- Two of these lock the swivel of a bench vise; the user slackens and tightens them many times a day.
- Each turns on an M10 × 1.5 stud that stands 13 mm proud of a flat iron pad. The stud's hole in the pad is 11 mm wide.
- Room: the casting leaves a clear radius of 18.5 mm around the stud, open above.
- Tightening torque 20 N·m, which pulls the stud with about 10 kN.
- Filings and oil fall on it from above and mustn't reach the thread.
- 8,000 a year.

Filings from above call for a closed top, and daily use calls for plenty of height for the spanner. The nut is turned from 16 mm hexagon bar in free-cutting 11SMnPb30, which suits a small part made by the thousand, then tapped blind and blackened.

It is 22.5 mm high. The stud enters 13 mm; the thread runs 15.5 mm deep, so the nut seats on the pad before the stud reaches the end. The drill goes to 18 mm to give the tap room, and about 2 mm of steel remains above its point.

A 16 mm hexagon is 18.5 mm over its corners, so a socket fits inside the 18.5 mm radius. The lower edge is chamfered to a 15 mm ring. Over the 11 mm hole that leaves about 82 mm², and 10 kN gives some 120 MPa on the iron. The crown is bevelled.

The part in OpenSCAD (millimetres):

```openscad
// Lock nut.

$fn = 96;

LOCK_BOLT_D = 10;
LOCK_PITCH = 1.5;
NUT_AF = 16;
NUT_H = 22.5;
NUT_TAP = 15.5;
NUT_DRILL = 18;

eps = 0.01;

// A blind hole down -z with the drill's point, and its thread.
module drilled(d, depth, tap_d, tap_depth) {
    rotate_extrude()
        polygon([
            [0, eps],
            [tap_d / 2, eps],
            [tap_d / 2, -tap_depth],
            [d / 2, -tap_depth],
            [d / 2, -depth],
            [0, -depth - d / 2 / tan(59)],
        ]);
}

// Corners [r, z] of the chamfer and the crown.
function lock_nut_profile() =
    let (r = NUT_AF / 2)
    [[r - 0.5, 0], [r + 2, 1.5], [r + 2, NUT_H - 2.5], [r - 5, NUT_H]];

module envelope() {
    rotate_extrude()
        polygon(concat([[0, 0]], lock_nut_profile(), [[0, NUT_H]]));
}

module nut() {
    difference() {
        intersection() {
            cylinder(d = NUT_AF / cos(30), h = NUT_H, $fn = 6);
            envelope();
        }
        rotate([180, 0, 0])
            drilled(LOCK_BOLT_D - LOCK_PITCH, NUT_DRILL, LOCK_BOLT_D, NUT_TAP);
    }
}

nut();
```
